This bar is half of the cross inside a square foothold on a sweeper bucket. The frame round it is 146 mm square inside and 50 mm high, with a toothed top edge, and your bar runs from the middle of one side to the middle of the other. Both ends get welded.

A second bar, 5 mm thick and equally high, crosses yours at right angles at mid-length. It is dropped in from above, and has a slot in its lower half that reaches 25 mm up from the base. The two must end level with the frame, top and bottom.

Assume that a 90 kg man puts all his weight on the crossing, in muddy boots. Three footholds to a bucket make 450 bars a year.

The bar is a laser-cut strip of 5 mm S235, 146 mm long and 50 mm high, so it fills the frame and needs no bending. A slot from above, 25 mm deep, takes the other bar's upper half. It is 6 mm wide, which leaves 1 mm for the cut and for paint. With that play the cross can turn about 10° out of square, which puts an end 13 mm off, so set all four ends to the middles of the frame's sides before tacking.

The slot leaves 25 mm of height just where the load comes. If this bar alone carried 900 N at mid-span on free ends, it would see 900 × 146 / 4 = 32,900 N mm on a 521 mm³ section, or 63 MPa, so halving it is safe.

The top edge has six half-round gullets, 7 mm deep, for grip. They start 16 mm from the middle and follow at 22 mm, which leaves 6 mm of steel beside the slot and at each end.

CAD program (OpenSCAD, mm):

```openscad
// Lower step bar. One of the two bars that are halved into each other inside a step.

$fn = 96;

SHELL_T = 5;
SIDES = [-1, 1];
STEP = 156;
STEP_H = 50;
TOOTH = 22;
GULLET = 7;
HALVING = 6;

slot_z = STEP_H;

module gullets() {
    for (s = SIDES, k = [0:2])
        translate([s * (16 + TOOTH * k), STEP_H])
            circle(r = GULLET);
}

module slot() {
    translate([0, slot_z])
        square([HALVING, STEP_H], center = true);
}

module bar() {
    rotate([90, 0, 0])
        linear_extrude(height = SHELL_T, center = true)
            difference() {
                translate([-(STEP - 2 * SHELL_T) / 2, 0])
                    square([STEP - 2 * SHELL_T, STEP_H]);
                gullets();
                slot();
            }
}

bar();
```
